Inside a robot's elbow, a 200 W motor of 1.4 kg sits beside the forearm's hollow axis and drives it by belt. Its mount must slide 1.5 mm each way for tension. Origin is the motor's axis, x toward the forearm's axis at 47.8 mm. The motor has a 60 mm square frame, a 50 mm pilot, and four holes for M4 on a 70 mm circle at 45°. M4 threads in the housing lie at (37.3, ±27) and (72.8, ±12), on the shaft side. A cable bundle 13.4 mm across passes through the mount on the forearm's axis, bending as it comes in. It runs on in a plastic tube 17.8 mm across, which turns with the forearm and ends inside the mount, 1.5 mm short of the motor's flange face. A cable bracket needs an M3 thread at (55.4, 25.6). The elbow leaves room from x = −34 to 88 and from y = −35 to 34. Below x = −26 its sides slope in, to ±28 at x = −34, and an earth stud's boss 10 mm across stands at (64.8, −34). Peak belt pull is 61 N. Yearly quantity: 400.

Motor, cable passage and bracket all meet on one plane, so one flat plate serves them. At 61 N of belt pull the load is light. 5 mm of 6061-T6 is chosen for its threads: the M4 and M3 holes go right through and get more than one diameter of grip.

The pilot hole is 50.04 mm, with four M4 threads round it. A 26 mm window on the forearm's axis leaves 4.1 mm round the turning tube, and 2.6 mm when the plate is slid to one end. Round the bare bundle, where it bends, that is 6.3 mm and 4.8 mm. Between window and pilot hole stands a web of almost 10 mm.

The four housing screws go through slots 4.5 mm wide with 3 mm between end centres, along x. Two lie beside the window and two beyond it, so the plate is held on both sides of the opening. The outline widens to ±32 mm at the bracket's thread and narrows toward the last two screws. So it clears the earth stud's boss by 2 mm, and by 1.1 mm when slid toward it. Milling makes all of it in one clamping.

The model, in CadQuery:

```python
"""J4 motor plate."""

import math
import cadquery as cq

CLEARANCE = {4: 4.5}
ELBOW_OFFSET = 30
SLIP = 0.04
TENSION = 1.5  # a motor plate slides so far each way

# The motor's flange
PILOT, CIRCLE, MOTOR_SCREW = 50, 70, 4

# The HTD 3M stage: teeth of the motor's and of the reducer's pulley, the belt's length
PITCH, DRIVER, DRIVEN, LENGTH = 3, 32, 40, 204


def belt_centres():
    free, step = LENGTH - PITCH * (DRIVER + DRIVEN) / 2, PITCH * (DRIVEN - DRIVER) / math.pi
    return (free + math.sqrt(free**2 - 2 * step**2)) / 4


def mirrored(half):
    return [*half, *[(x, -y, r) for x, y, r in half[::-1]]]


def wrap(circles):
    """Where a taut line arrives at, turns round and leaves each circle (x, y, r), anticlockwise."""
    normals = []
    for a, b in zip(circles, circles[1:] + circles[:1]):
        lean = (a[2] - b[2]) / math.dist(a[:2], b[:2])
        normals.append(math.atan2(b[1] - a[1], b[0] - a[0]) - math.acos(lean))
    arcs = []
    for (x, y, r), first, last in zip(circles, normals[-1:] + normals, normals):
        sweep = (last - first) % math.tau
        arcs.append([(x + r * math.cos(a), y + r * math.sin(a)) for a in (first, first + sweep / 2, last)])
    return arcs


def outline(circles):
    """The closed line round the circles."""
    arcs = wrap(circles)
    line = cq.Workplane("XY").moveTo(*arcs[0][0]).threePointArc(*arcs[0][1:])
    for start, middle, end in arcs[1:]:
        line = line.lineTo(*start).threePointArc(middle, end)
    return line.close()


# Seen from the shaft's end, about the motor's axis, with the driven pulley toward +x.
J4_PLATE = 5
J4_BELT_CENTRES = belt_centres()
J4_MOTOR_Z = ELBOW_OFFSET - J4_BELT_CENTRES
J4_PLATE_POINTS = [(27, 19.5), (-27, 19.5), (12, 55), (-12, 55)]
EDGE = mirrored([(-24.75, -24.75, 5), (37, -27, 5), (54, -27, 5), (73.5, -12, 6)])
SLOTS = [(z - J4_MOTOR_Z, y) for y, z in J4_PLATE_POINTS]
SCREW = 4
WINDOW = 26

CLIMB, CLIMB_TIE = math.radians(25), 20  # the climbing cables' angle, from their tie to the axis
BUNDLE = 13.4  # across the cables that go through the J4 tube
BRACKET_HEIGHT = BUNDLE / 2 + 11
BRACKET_Y = CLIMB_TIE * math.cos(CLIMB) + BRACKET_HEIGHT * math.sin(CLIMB)
BRACKET_Z = ELBOW_OFFSET - CLIMB_TIE * math.sin(CLIMB) + BRACKET_HEIGHT * math.cos(CLIMB)

plate = outline(EDGE).extrude(J4_PLATE)

# The slots for the plate's screws
plate = (
    plate.faces(">Z").workplane(origin=(0, 0, 0))
    .pushPoints(SLOTS)
    .slot2D(2 * TENSION + CLEARANCE[SCREW], CLEARANCE[SCREW])
    .cutThruAll()
)

# The pilot and the motor's threads; also the cables' window and the thread for their bracket.
result = (
    plate.faces(">Z").workplane(origin=(0, 0, 0))
    .pushPoints([(0, 0)]).hole(PILOT + SLIP)
    .polarArray(CIRCLE / 2, 45, 360, 4).hole(MOTOR_SCREW)
    .pushPoints([(J4_BELT_CENTRES, 0)]).hole(WINDOW)
    .pushPoints([(BRACKET_Z - J4_MOTOR_Z, BRACKET_Y)]).hole(3)
)
```
